The tower carries a serving head out over the counter and hides its hose. Take heights from its foot and distances forward from the post's axis.

The foot stands on a 95 mm square base plate with a 28.6 mm opening. The head's socket, 38.7 wide and 51.4 high, is centred 421.6 up, and its floor is 355 forward. Through the arm's underside pass a 13.2 mm elbow shank at 286, a lamp nut 15 mm across corners at 312, an 18 mm sensor at 244, and M4 screws 7.5 either side of the middle at 216.5 and 271.5. The elbow comes with its tube and hose attached, and goes in from the arm's open end. A bracket 29 wide and 42 high goes in with it, lies on the inside of the underside, and holds the nuts for the M4 screws and for the head. A 12.7 mm hose, a 4 mm heating rope and thin wires run inside.

People lean on the head with 150 N down or 100 N back. The tower is in full view and wiped daily. 1,500 a year.

One bent tube does it all: 38.1 x 50.8 mm rectangular 304, 2.1 mm wall, with 0.3 mm play all round in the head's socket. 150 N at 355 mm is 53 Nm, and a section modulus of about 4,850 mm³ keeps that at 11 MPa.

The bend has a 177.8 mm centreline radius and is made over a mandrel, so the walls stay flat for polishing. It leaves 177 mm of straight arm, and the rearmost screw holes lie 36 mm clear of the bend.

The underside is milled after bending. A 14 mm slot, open at the arm's end, lets the elbow slide in with its shank already pointing down; a plain hole would not. The lamp gets a 17 mm hole that merges with the slot, the sensor 19 mm, the screws 4.5 mm. Polishing comes last, once the base plate is welded on.

CAD program (OpenSCAD, mm):

```openscad
// Tower. The solid's origin is on the post's axis at the foot, and the arm points to -Y.
// The constants count heights from the counter and Y from the front of the cabinet below.

$fn = 96;
eps = 0.01;

BOTH = [-1, 1];
T_FLANGE = 3.42;
CLEAR_4 = 4.5;  // clearance hole
H = 280;
DRIP_Y = 184;
TOWER_Y = 470;    // axis of the post
ARM = 705;        // axis of the arm
TOWER_END = 115;  // end of the arm
TUBE_W = 38.1;
TUBE_H = 50.8;
TUBE_WALL = 2.1;
TUBE_R = 4.2;
BEND_R = 177.8;
TOWER_FOOT = H + T_FLANGE;
UNDER = ARM - TUBE_H / 2;  // underside of the arm
LAMP_Y = 158;
SPOUT_Y = DRIP_Y;
SENSOR_Y = 226;
LAMP_HOLE = 17;
SENSOR_D = 18;
ARM_SLOT = 14;
PLATE_SCREWS = [for (s = BOTH, k = BOTH) [s * 7.5, SENSOR_Y + k * 27.5]];

rise = ARM - TOWER_FOOT;

// Cylinders that reach to both sides of a plane, for cutting round holes.
module pierce(d, points, depth = 10) {
    for (p = points)
        translate(p) cylinder(d = d, h = depth, center = true);
}

module profile(width, height, radius) {
    offset(r = radius)
        square([width - 2 * radius, height - 2 * radius], center = true);
}

// A rounded rectangle swept up the post, round the bend and along the arm.
// Both ends run on by extra.
module bar(width, height, radius, extra = 0) {
    translate([0, 0, -extra])
        linear_extrude(rise - BEND_R + extra + eps)
            profile(width, height, radius);

    translate([0, -BEND_R, rise - BEND_R])
        rotate([90, 0, 90])
            rotate_extrude(angle = 90, $fn = 360)
                translate([BEND_R, 0])
                    rotate(90)
                        profile(width, height, radius);

    translate([0, eps - BEND_R, rise])
        rotate([90, 0, 0])
            linear_extrude(TOWER_Y - TOWER_END - BEND_R + extra + eps)
                profile(width, height, radius);
}

// the elbow slides in along this slot
module slot() {
    translate([0, 0, -eps])
        linear_extrude(5 + eps)
            hull()
                for (s = BOTH)
                    translate([0, TOWER_END + s * (SPOUT_Y - TOWER_END)])
                        circle(d = ARM_SLOT);
}

module tower() {
    difference() {
        bar(TUBE_W, TUBE_H, TUBE_R);
        bar(TUBE_W - 2 * TUBE_WALL, TUBE_H - 2 * TUBE_WALL, TUBE_R - TUBE_WALL, extra = 1);

        translate([0, -TOWER_Y, UNDER - TOWER_FOOT]) {
            slot();
            pierce(LAMP_HOLE, [[0, LAMP_Y]]);
            pierce(SENSOR_D + 1, [[0, SENSOR_Y]]);
            pierce(CLEAR_4, PLATE_SCREWS);
        }
    }
}

tower();
```
